This is the upright wall of a portable, vented water tank that is carried full by a strap. Heights are from the wall's lower edge.

- Hold 9 L with 50 mm of air above, between a bottom whose upper face is at 10 mm and a lid whose underside is at 355.3 mm.
- The bottom is a disc with a downward flange, 208.1 mm outside, 1.2 mm thick and ending at 1.5 mm. The joint must be watertight.
- The lid's skirt, 210.3 mm inside, covers the wall from 342.5 mm up. Its inside corner has a 2.4 mm radius.
- Two strap ends on opposite sides each take two 4 mm rivets at 330 mm height, 4.5° either side of the strap's middle. They share 164 N.
- No more than 240 mm across.
- Stands full for years; must not rust, and must be mendable with a torch.
- 1,500 a year.

The water's pressure hardly matters: 345 mm of it gives 0.0034 N/mm², and × 105 / 0.8 that is 0.4 MPa. Dents decide the gauge, so I take 0.8 mm copper, which solders easily and doesn't rust. At 210 mm outside, 9 L stand about 264 mm deep, which leaves ample air.

The wall is cut flat, rolled and closed with a locked seam, soldered from end to end. The lock stands 2.4 mm proud and would foul the lid's skirt, so it stops at 342 mm and continues as a lap on the inside.

The lower edge folds round the bottom's flange in a hem 3 mm thick, which holds the bottom mechanically while solder seals it. The upper edge turns in at a 2.4 mm radius; it leads the lid on and gives it a stop. Two rolled beads, 9 mm wide and 2 mm high, at 90 and 269 mm, stiffen the wall against dents. The 4.1 mm rivet holes lie above the water.

The model, in CadQuery:

```python
"""Shell."""

from math import degrees, sqrt
import cadquery as cq

THIN, THICK, SOLDER = 0.8, 1.2, 0.05  # sheet gauges and solder gap
CORNER = 3 * THICK
RIVET_HOLE = 4.1
TANK_R, SHELL_Z, TOP_Z = 105, 22, 378.5
SLIP = 0.15  # solder gap between the shell's sized ends and the spun pieces
SHELL_H = TOP_Z - THICK - SHELL_Z
RIM_H = 14
LIP_R = CORNER - THICK  # the shell's upper edge is turned in: it leads the top on and stops it
BEAD_ZS, BEAD_W, BEAD_H, BEAD_BLEND = (90, 269), 9, 2, 3
HEM_H, HEM_W = 5.5, THICK + 2 * THIN + SLIP + SOLDER  # the lower edge, folded over the bottom's flange
SEAM_W, SEAM_ZS = 6, (HEM_W / 2, TOP_Z - RIM_H - SHELL_Z - 0.5)
ARCH_Z = 428
TAB_RIVET_Z, TAB_RIVET_ANGLE = -76, 4.5
SHELL_RIVET_Z = ARCH_Z + TAB_RIVET_Z - SHELL_Z

bead_r = BEAD_W**2 / (8 * BEAD_H) + BEAD_H / 2
# from a bead's centre to the centres of its blends
blend_x = bead_r - BEAD_H + BEAD_BLEND
blend_z = sqrt((bead_r + BEAD_BLEND) ** 2 - blend_x**2)


def skin(grow):
    """Outline from the lip's edge out to the shell's outer skin, grown by an offset."""
    r = TANK_R + grow
    t = (bead_r + grow) / (bead_r + BEAD_BLEND)
    x = TANK_R + BEAD_H - bead_r + t * blend_x
    outline = cq.Workplane("XY").moveTo(TANK_R - LIP_R, 0).lineTo(r, 0)
    for z in BEAD_ZS:
        outline = (
            outline.lineTo(r, z - blend_z)
            .tangentArcPoint((x, z - t * blend_z), relative=False)
            .tangentArcPoint((x, z + t * blend_z), relative=False)
            .tangentArcPoint((r, z + blend_z), relative=False)
        )
    return (
        outline.lineTo(r, SHELL_H - LIP_R)
        .tangentArcPoint((TANK_R - LIP_R, SHELL_H + grow), relative=False)
        .close()
        .val()
    )


def ring(outer, inner, low, high, arc):
    """Sheet between two offsets of the skin, from low to high, revolved about the tank's axis."""
    section = (
        cq.Sketch()
        .face(skin(outer))
        .face(skin(inner), mode="s")
        .push([(TANK_R - LIP_R + TANK_R / 2, (low + high) / 2)])
        .rect(TANK_R, high - low, mode="i")
    )
    return cq.Workplane("YZ").placeSketch(section).revolve(arc, (0, 0), (0, 1))


seam = degrees(SEAM_W / TANK_R)
wall = ring(0, -THIN, HEM_H, SHELL_H, 360)
lock = ring(3 * THIN, 0, *SEAM_ZS, seam)  # plies and solder as one
lap = ring(0, -2 * THIN, SEAM_ZS[1], SHELL_H, seam)

hem_x, hem_z = TANK_R - HEM_W / 2, HEM_W / 2
hem = (
    cq.Workplane("YZ")
    .moveTo(TANK_R - HEM_W, HEM_H)
    .lineTo(TANK_R - HEM_W, hem_z)
    .threePointArc((hem_x, 0), (TANK_R, hem_z))
    .lineTo(TANK_R, HEM_H)
    .lineTo(TANK_R - THIN, HEM_H)
    .lineTo(TANK_R - THIN, hem_z)
    .threePointArc((hem_x, THIN), (TANK_R - HEM_W + THIN, hem_z))
    .lineTo(TANK_R - HEM_W + THIN, HEM_H)
    .close()
    .revolve(360, (0, 0), (0, 1))
)

shell = hem.union(wall).union(lock).union(lap)

# each rod pierces both sides of the tank
rod = (
    cq.Workplane("YZ", origin=(0, 0, SHELL_RIVET_Z))
    .circle(RIVET_HOLE / 2)
    .extrude(TANK_R + 5, both=True)
)
for angle in (-TAB_RIVET_ANGLE, TAB_RIVET_ANGLE):
    shell = shell.cut(rod.rotate((0, 0, 0), (0, 0, 1), angle))

result = shell
```
